We need an upper arm for a toy robot, 40,000 pieces a year. It joins the shoulder drive to the elbow's fork. Measured down the arm from the shoulder axis, the drive ends at 27.6 mm, and the fork's flat face lies at 50 mm. The drive is 20 mm wide, with flanks 23 mm apart and 1.7 mm screws at 25 mm, 8 mm to each side of the middle. At that end, raised pads run down to 26 mm and leave the flanks' corners flat, beyond 22.6 mm down and 5.6 mm off the middle. The fork's face has a collar 6.9 mm across and 0.9 mm high, round a lead hole, and four 1.4 mm pilots on an 8 mm square. The lead needs slack inside, so that the drive can be held 20 mm away while it is plugged. The worst load is a 10 N pull on the hand, 121 mm from the shoulder axis.

The pull makes 10 N x 96 mm = 0.96 N m at the drive's screws, about 30 N on each of the four. A folded box of 0.91 mm 5052-H32 carries that and stays hollow for the lead.

The base lies on the fork's face. Its 7 mm hole fits over the collar, which centres it and keeps the lead off the cut edge, and four 1.9 mm holes take the screws. All four sides fold up from it. Two of them lie 23 mm apart inside and run up to ears in the flat corners of the drive's flanks. The other two fit between them and stop 0.1 mm short of the drive's end, so the box looks closed without welding. The corners of the base are notched so that the bends don't tear. Blanking and a multi-slide suit the volume.

The model, in FreeCAD:

```python
"""Arm bracket. The origin lies on the fork's face, in the middle of the lead hole; z runs up the arm, and the shoulder axis lies at z = 50."""

import math
import FreeCAD as App
import Part
from FreeCAD import Vector

FORK_REACH = 21  # pivot to the outside of a fork's web
UPPER_ARM = 71
SHEET = 0.91  # aluminium frame parts; also their inside bend radius
SMALL_CLEAR = 1.9
CASE_FAR = 27
CASE_HALF = 10
CASE_FACE = 11.5
PAD_FAR = 26
EAR_X, EAR_Y = 22.9, 5.9  # inner corner of a bracket's ear; the raised pads keep EAR_GAP from it
EAR_GAP = 0.3
SCREW_FAR = 25
SCREW_Y = 8
BULGE = 0.6
WEB_SCREWS = [(a, b) for a in (-4, 4) for b in (-4, 4)]
COLLAR_HOLE = 7


def polygon(corners):
    """A face through corners (x, y) or (x, y, radius)."""
    points = [Vector(corner[0], corner[1], 0) for corner in corners]
    turns = []
    for i, corner in enumerate(corners):
        point = points[i]
        if len(corner) == 2:
            turns.append([point])
            continue
        radius = corner[2]
        back = (points[i - 1] - point).normalize()
        ahead = (points[(i + 1) % len(points)] - point).normalize()
        half = back.getAngle(ahead) / 2
        reach = radius / math.tan(half)
        middle = (back + ahead).normalize() * (radius / math.sin(half) - radius)
        turns.append([point + back * reach, point + middle, point + ahead * reach])
    edges = []
    for turn, following in zip(turns, turns[1:] + turns[:1]):
        if len(turn) == 3:
            edges.append(Part.Arc(*turn).toShape())
        edges.append(Part.LineSegment(turn[-1], following[0]).toShape())
    return Part.Face(Part.Wire(edges))


def about_x(half):
    """Corners of one half, closed by their mirror image in the x axis."""
    return [*half, *[(x, -y, *radius) for x, y, *radius in reversed(half)]]


def about_y(half):
    return [*half, *[(-x, y, *radius) for x, y, *radius in reversed(half)]]


def panel(corners, holes=()):
    """A flat of a sheet part. holes: (x, y, d)."""
    flat = polygon(corners).extrude(Vector(0, 0, SHEET))
    for x, y, d in holes:
        flat = flat.cut(Part.makeCylinder(d / 2, SHEET, Vector(x, y, 0)))
    return flat


BEND = 2 * SHEET  # from the outside of one flat to where the next begins
FLANGE_LINE = CASE_FACE - SHEET
WEB_HOLES = [(0, 0, COLLAR_HOLE), *[(x, y, SMALL_CLEAR) for x, y in WEB_SCREWS]]
END_EARS = [(EAR_X, CASE_HALF, 0.8), (EAR_X, EAR_Y, 1.2), (PAD_FAR + EAR_GAP, EAR_Y, 0.5)]  # in the servo's x and y


def flange_pair(line, low, high, corners, holes=(), across="y"):
    """Two flanges that mirror each other, at +-line, with their bends; corners and holes are given along the base's other axis."""
    section = Part.Face(Part.makePolygon([
        Vector(low, line, 0),
        Vector(low, line, SHEET),
        Vector(high, line, SHEET),
        Vector(high, line, 0),
        Vector(low, line, 0),
    ]))
    bend = section.revolve(Vector(0, line, BEND), Vector(1, 0, 0), 90)
    flange = panel(corners, holes)
    flange.Placement = App.Placement(Vector(0, line + BEND, BEND), App.Rotation(Vector(1, 0, 0), 90))
    angles = (0, 180) if across == "y" else (90, 270)
    return [shape.rotated(Vector(0, 0, 0), Vector(0, 0, 1), angle) for angle in angles for shape in (bend, flange)]


def arm_bracket():
    """A box from the elbow fork up to the shoulder roll servo."""
    top, side_line = UPPER_ARM - FORK_REACH - BEND, CASE_HALF - BEND
    face = [(CASE_HALF, 0), *[(y, top - x, radius) for x, y, radius in END_EARS]]
    side = about_y([(CASE_FACE - 0.1, 0), (CASE_FACE - 0.1, top - CASE_FAR - BULGE - 0.1, 0.5)])
    flanges = flange_pair(side_line, 1 - FLANGE_LINE, FLANGE_LINE - 1, side, across="x")
    flanges += flange_pair(FLANGE_LINE, 1 - side_line, side_line - 1, about_y(face), [(y, top - SCREW_FAR, SMALL_CLEAR) for y in (-SCREW_Y, SCREW_Y)])
    quarter = [(side_line, FLANGE_LINE - 1), (side_line - 1, FLANGE_LINE - 1), (side_line - 1, FLANGE_LINE)]
    return panel(about_x(about_y(quarter)), WEB_HOLES).multiFuse(flanges).removeSplitter()


result = arm_bracket()
Part.show(result)
```
